This is the closing disc of a butterfly valve in a vacuum pump's inlet; it turns 90° about a horizontal shaft and, when shut, holds one atmosphere from above, 1.8 kN, with high vacuum below. Measured from the shaft's axis, the shaft offers a flat facing down at 5.5 mm, with holes for three vented M5 × 20 screws at −38, 0 and +38 mm along it, whose tips reach 7.4 mm past the flat; the seat is a cone 146 mm across at 15 mm down, narrowing downward by 11.8° a side and touching a sphere of 74.65 mm radius about the centre, which the turning disc must not cross. An O-ring of 3.9 mm cord, 140 mm in bore as fitted, is to be squeezed 0.8 mm in that seat without a break at the shaft, and no air may stay trapped behind it; 300 are made a year.

The seal must run unbroken, so the whole disc hangs under the shaft and the ring's plane lies 15 mm below the axis. The disc is turned from 304L, which needs no coating in vacuum.

The rim is 10 mm thick, and its corners lie on a sphere of 74.35 mm radius about the shaft. It therefore keeps at least 0.3 mm from the seat at every angle, and only rubber touches. The groove is 4.6 mm wide with a 140 mm floor.

A raised boss, 90 mm across, reaches up to the shaft's flat. There the disc is 14.5 mm thick, so the three M5 holes, about 12.4 mm deep with their drill points, stay blind and cannot leak.

Half the load acts about 31 mm from the shaft: 900 N × 31 mm = 28 Nm. Taken as only 10 mm thick and 140 mm wide, the section has 2,333 mm³, so the stress is 12 MPa.

Two 1.5 mm holes from below open into the groove and vent the space behind the ring to the pump's side.

CAD program (CadQuery, mm):

```python
"""Valve plate."""

from math import hypot, radians, sqrt, tan
import cadquery as cq

PITCH = {3: 0.5, 4: 0.7, 5: 0.8, 6: 1, 8: 1.25, 10: 1.5, 12: 1.5}  # M12 is fine
VENT_D = 1.5
SHAFT_FLAT = 5.5
PLATE_SCREWS = (-38, 0, 38)
SEAL_BORE, SEAL_CORD, SEAL_DROP, SQUEEZE, GROOVE_W = 140, 3.9, 15, 0.8, 4.6  # a 135 x 4 ring as stretched in its groove
PLATE_T, PLATE_BOSS_R, RIM_GAP, GROOVE_VENT_L = 10, 45, 0.3, 3
SEAL_R = (SEAL_BORE + SEAL_CORD) / 2
SEAT_SPHERE = hypot(SEAL_R, SEAL_DROP) + SEAL_CORD / 2 - SQUEEZE  # the seat touches this sphere about the shaft


def turned(*points):
    return cq.Workplane("XZ").polyline(points).close().revolve(360, (0, 0, 0), (0, 1, 0))


def drilled(d, depth):
    """A blind hole below z = 0 that ends in a 140 degree point."""
    return turned((0, 0), (d / 2, 0), (d / 2, -depth), (0, -depth - d / 2 * tan(radians(20))))


def tapped(d, depth):
    hole = cq.Workplane("XY").circle(d / 2).extrude(-depth)
    return hole.union(drilled(d - PITCH[d], depth + 2 * PITCH[d]))


GROOVE_VENTS = [(x, 0, -SEAL_DROP - PLATE_T / 2) for x in (0.2 - SEAL_BORE / 2, SEAL_BORE / 2 - 0.2)]


def plate_blank():
    def rim(drop):
        return sqrt((SEAT_SPHERE - RIM_GAP) ** 2 - drop**2), -drop

    top, bottom = SEAL_DROP - PLATE_T / 2, SEAL_DROP + PLATE_T / 2
    upper, lower = SEAL_DROP - GROOVE_W / 2, SEAL_DROP + GROOVE_W / 2
    return turned((0, -bottom), rim(bottom), rim(lower), (SEAL_BORE / 2, -lower), (SEAL_BORE / 2, -upper), rim(upper), rim(top),
                  (PLATE_BOSS_R + 8, -top), (PLATE_BOSS_R, -SHAFT_FLAT), (0, -SHAFT_FLAT))


plate = plate_blank()  # the origin lies on the shaft's axis
for vent in GROOVE_VENTS:
    plate = plate.cut(drilled(VENT_D, GROOVE_VENT_L).rotate((0, 0, 0), (1, 0, 0), 180).translate(vent))
for y in PLATE_SCREWS:
    plate = plate.cut(tapped(5, 10).translate((0, y, -SHAFT_FLAT)))

result = plate
```
